- Main spar of a cargo drone's left rear wing; 5 a year.
- Datum: x outboard from the aircraft's centre, y aft from the leading edge at the wing's root.
- At the root it slides into a straight socket, bore 35.3 mm, on y = 222, whose mouth is at x = 391. The opposite spar needs the same room, so it stays outboard of x = 90.
- The leading edge runs from (396, 0) to (1456, 411). At the tip the wing is 46 mm thick and 402 mm long in chord; a tip fitting there receives the spar.
- A straight sleeve, 31.75 mm outside, is bonded inside it from x 245 to 650.
- Cross pins, angles from upright toward aft: 10 mm bolts at x 137 (−62°) and 228 (28°); 6 mm dowels at x 518 (0°) and 675 (28°).
- A lift fan at x 675 pulls up 355 N, 482 mm behind the spar. A leg puts 146 N m on the socket's mouth at rest, more on landing.

A straight tube on y = 222 would leave through the leading edge at about x = 970. The spar therefore runs straight through the socket and leg mount, then turns aft by 25° at x = 790. At the tip this puts it at about 30% of the chord, where the section is thickest.

Because it is bent, I choose 6061-T6 tube and a 140 mm radius, four times the diameter. The 34.925 mm outside slides in the socket. A 1.5 mm wall leaves a 31.925 mm bore, which gives the inner sleeve 0.175 mm for glue.

At full fan thrust the socket's mouth sees 355 × 0.284 = 101 N m of bending and 171 N m of twist. The tube alone then carries 80 MPa bending and 68 MPa shear, 142 MPa combined, against a yield of about 276. The sleeve helps with landing loads.

The root starts at x = 96, which gives 295 mm in the socket. Bolt holes are 10.1 mm.

CAD program (CadQuery, mm):

```python
"""Rear spar left. x runs from the aircraft's centre; y = 0 is the axis of the spar's straight part, 222 mm aft of the leading edge at the wing's root."""

import math
import cadquery as cq

BOND = 0.16
REAR_SPAR_D, REAR_SPAR_WALL = 34.925, 1.5
REAR_ROOT_X = 396
SPAR_IN = 300
SPAR_KINK, SPAR_SWEEP, SPAR_BEND, SPAR_OUTER = 790, 25, 140, 744  # rear wing: where the spar turns aft, and its length from there
WEB = 1.21
WEB_X = 126.6
WING_COLLAR_WIDTH = 18
WING_BOLT_HOLE = 10.1
REAR_LEG_X = 518
LIFT_FANS = {"rear outer": (675, 2375, 425), "rear inner": (228, 2445, 408)}
ARM_DROP = 28


def sin(degrees):
    return math.sin(math.radians(degrees))


def cos(degrees):
    return math.cos(math.radians(degrees))


WEB_OUT = WEB_X + WEB + BOND
BOLT_X, BOLT_TILT, TAIL_BOLT_X = WEB_OUT + WING_COLLAR_WIDTH / 2, ARM_DROP - 90, LIFT_FANS["rear inner"][0]


def spar_holes():
    """The wing bolts' holes, and the dowel holes of arm fittings and leg block. The bolt at x = 137 lies 28° off the neutral axis, where its hole costs little strength; the one at x = 228 lies 28° off upright, where it costs more."""
    return [
        (BOLT_X, WING_BOLT_HOLE, BOLT_TILT),
        (LIFT_FANS["rear outer"][0], 6, ARM_DROP),
        (TAIL_BOLT_X, WING_BOLT_HOLE, ARM_DROP),
        (REAR_LEG_X, 6, 0),
    ]


def rear_spar_path():
    reach = SPAR_BEND * math.tan(math.radians(SPAR_SWEEP / 2))  # from the kink to either end of the bend
    return (
        cq.Workplane("XY")
        .moveTo(REAR_ROOT_X - SPAR_IN, 0)
        .lineTo(SPAR_KINK - reach, 0)
        .tangentArcPoint((SPAR_KINK + reach * cos(SPAR_SWEEP), reach * sin(SPAR_SWEEP)), relative=False)
        .lineTo(SPAR_KINK + SPAR_OUTER * cos(SPAR_SWEEP), SPAR_OUTER * sin(SPAR_SWEEP))
    )


def make_rear_spar_left():
    spar = (
        cq.Workplane("YZ", origin=(REAR_ROOT_X - SPAR_IN, 0, 0))
        .circle(REAR_SPAR_D / 2)
        .circle(REAR_SPAR_D / 2 - REAR_SPAR_WALL)
        .sweep(rear_spar_path())
    )
    for x, d, tilt in spar_holes():
        across = cq.Plane(origin=(x, 0, 0), xDir=(1, 0, 0), normal=(0, sin(tilt), cos(tilt)))
        spar = spar.cut(cq.Workplane(across).circle(d / 2).extrude(REAR_SPAR_D, both=True))
    return spar


result = make_rear_spar_left()
```
